Each of a small gripper's two jaws slides 6.1 mm and must press with 50 N on a finger bolted to it; with 200 a year, both sides use the same piece. Below the gripper body's underside, the datum, two guide bars 4 mm thick leave 8.4 mm between them; above it the body has a slot 12.06 mm wide and 5.2 mm deep, and a lever with a round end of 6 mm, centred at the underside and 7.8 mm wide, drives the jaw with 63 N. A dust cap ends 5.5 mm down with an opening 13.1 mm wide, and the finger is held by an M4 screw 17.5 mm down, with 3 mm pins 6.5 mm above and below it.

The lever's round end rubs on a flat face along a line about 7.8 mm long. At 63 N that is roughly 315 MPa, repeated with every part, so I choose 16MnCr5, milled, case-hardened to 58 HRC and ground on its sides to 12 mm. That leaves 0.06 mm of play in the body's slot.

A cross slot of 6.15 mm, open at the top, takes the lever. Grooves 4.1 mm high and 2.6 mm deep in both sides run on the guide bars, which reach 1.8 mm into them. The guided part is 16.5 mm long to resist tilting under the finger's load. Slot and grooves have 0.76 mm radii at their floors, because sharp corners could crack in hardening.

Below the cap the jaw narrows to a finger seat 14 mm thick and 22 mm high. The screw passes through a 4.3 mm hole, and the pin holes are 5 mm deep.

The part in CadQuery (millimetres):

```python
"""Jaw. The gripper body's underside, the datum, lies at z = -63.5, and the finger's end points to -Z; x = 0 is the middle of the lever slot."""

import cadquery as cq

POINT = 0.3  # height of a drill's point, in diameters
FAR = 150  # a cut that reaches so far runs out of its piece
ACROSS = (-FAR, FAR)


def span(width, middle=0):
    return middle - width / 2, middle + width / 2


GRIPPER_H = 63.5
PIVOT_Z = -48.5
LEVER_ARM = 15
LEVER_BALL_D = 6
JAW_T, JAW_FINGER, JAW_HEEL, JAW_TOP, JAW_CHIN, JAW_TIP, JAW_HOLE_Z, JAW_FOOT = 12, (-5, 9), -7.5, -58.5, -70, -92, -81, 0.76
GUIDE_BAR_T = 4
SCREW_D, SCREW_LEAD = 4.3, 0.4
PIN_D, PIN_DEPTH = 3, 5


def block(x, y, z):
    return cq.Workplane("XY", origin=(x[0], y[0], z[0])).box(x[1] - x[0], y[1] - y[0], z[1] - z[0], centered=False)


lever_slot = (
    block(span(LEVER_BALL_D + 0.15), ACROSS, (PIVOT_Z - LEVER_ARM - LEVER_BALL_D / 2 - 0.4, FAR))
    .edges("|Y and <Z")
    .fillet(JAW_FOOT)
)
gripping_face = (
    block((-FAR, JAW_FINGER[0]), ACROSS, (-FAR, JAW_CHIN))
    .edges("|Y and >X and >Z")
    .fillet(JAW_FOOT)
)
guide_groove = (
    block(ACROSS, (3.4, FAR), span(GUIDE_BAR_T + 0.1, -GRIPPER_H - GUIDE_BAR_T / 2))
    .edges("|X and <Y")
    .fillet(JAW_FOOT)
)

# finger pins
pin_hole = (
    cq.Workplane("XY")
    .polyline([
        (JAW_FINGER[1], 0),
        (JAW_FINGER[1], PIN_D / 2),
        (JAW_FINGER[1] - PIN_DEPTH, PIN_D / 2),
        (JAW_FINGER[1] - PIN_DEPTH - POINT * PIN_D, 0),
    ])
    .close()
    .revolve(360, (0, 0), (1, 0))
)

jaw = (
    block((JAW_HEEL, JAW_FINGER[1]), span(JAW_T), (JAW_TIP, JAW_TOP))
    .edges("|Y and >X")
    .chamfer(0.6)
    .cut(lever_slot)
    .cut(gripping_face)
    .cut(guide_groove)
    .cut(guide_groove.mirror("XZ"))
)

# finger screw
jaw = (
    jaw.copyWorkplane(cq.Workplane("YZ", origin=(JAW_FINGER[1], 0, JAW_HOLE_Z)))
    .cskHole(SCREW_D, SCREW_D + 2 * SCREW_LEAD, 90)
)

for z in span(13, JAW_HOLE_Z):
    jaw = jaw.cut(pin_hole.translate((0, 0, z)))

result = jaw
```
